Design the piece that ties a plate carrier's arm and a toothed belt to the carriage of a small linear rail. Taking the middle of the carriage's top face as datum, the carriage is 27 mm wide with M3 threads on a 20 mm square; the arm's flat underside lies 4 mm above, and its end face stands 14 mm out on the belt's side; the belt, 6 mm wide and 1.4 mm thick, runs parallel to the rail with its back 23.2 mm out and its middle 7.5 mm below. The belt pulls with up to 41 N, the arm must sit square to the rail, and 1,000 are needed a year.

Two things must be true to the carriage: the arm's direction and the belt's line. I mill both references into one piece of 6061, 29 mm long and of constant section, so all its steps can be cut in one direction.

A 4 mm plate lies on the carriage, with four clearance holes of 3.4 mm. On the belt's side a leg goes down to 11 mm below the datum. Its inner face lies against the carriage's flank, and a shoulder 1.5 mm high on top takes the arm's end face, so the arm squares itself before the screws are tight.

The leg's outer face has a recess 7 mm high and 1.1 mm deep for the belt. A flat clamp across it squeezes the 1.4 mm belt by 0.3 mm. Above the recess are two M3 threads, 9 mm apart and 7 mm deep; the leg is 10.8 mm thick there, enough for the drill's run-out.

CAD program (CadQuery, mm):

```python
"""Saddle. One shoulder lies against the carriage, the other takes the end of the carrier's arm."""

from math import pi
import cadquery as cq

SIDES = (-1, 1)
PITCH = {2: 0.4, 3: 0.5, 4: 0.7, 5: 0.8}
CLEAR = {3: 3.4, 4: 4.5}
SHOULDER = 1.5
FLANGE_Z = 66
BASE_T = 4
BASE_Z = FLANGE_Z + BASE_T
RAIL_H = 13
CARRIAGE_W = 27
CARRIAGE_HOLES = 20
SLIDE_Z = BASE_Z + RAIL_H
PLATE_RAIL_X = -2
BELT_X = -32
BELT_Z = BASE_Z + 5.5
BELT_W = 6
PULLEY_R = 20 / pi
BELT_BACK = 0.4
SADDLE_T = 4
SADDLE_W = 29
CLAMP_Z = BELT_Z + 7
CLAMP_PITCH = 9
JAW_X = BELT_X + PULLEY_R + BELT_BACK
HEEL_X = JAW_X - 1.1  # the clamp squeezes the belt by a fifth


def tapped(body, plane, points, d, depth):
    """Blind threads, with the tap drill's hole under them."""
    body = body.copyWorkplane(plane).pushPoints(points).circle(d / 2).cutBlind(depth)
    drill = d - PITCH[d]
    return body.copyWorkplane(plane).pushPoints(points).circle(drill / 2).cutBlind(depth + 3 * PITCH[d])


ARM_BACK = 14
CLAMP_SCREWS = [(s * CLAMP_PITCH / 2, CLAMP_Z - SLIDE_Z) for s in SIDES]

side, high = -CARRIAGE_W / 2, SADDLE_T + SHOULDER
heel, jaw, low = HEEL_X - PLATE_RAIL_X, JAW_X - PLATE_RAIL_X, BELT_Z - BELT_W / 2 - 0.5 - SLIDE_Z
saddle = (
    cq.Workplane("XZ")
    .polyline([
        (14, 0), (14, SADDLE_T), (-ARM_BACK, SADDLE_T), (-ARM_BACK, high), (heel, high),
        (heel, low + 7), (jaw, low + 7), (jaw, low), (side, low), (side, 0),
    ])
    .close()
    .extrude(SADDLE_W / 2, both=True)
    .copyWorkplane(cq.Workplane("XY", origin=(0, 0, SADDLE_T)))
    .rarray(CARRIAGE_HOLES, CARRIAGE_HOLES, 2, 2)
    .hole(CLEAR[3], SADDLE_T)
)
saddle = tapped(saddle, cq.Workplane("YZ", origin=(heel, 0, 0)), CLAMP_SCREWS, 3, 7)

result = saddle
```
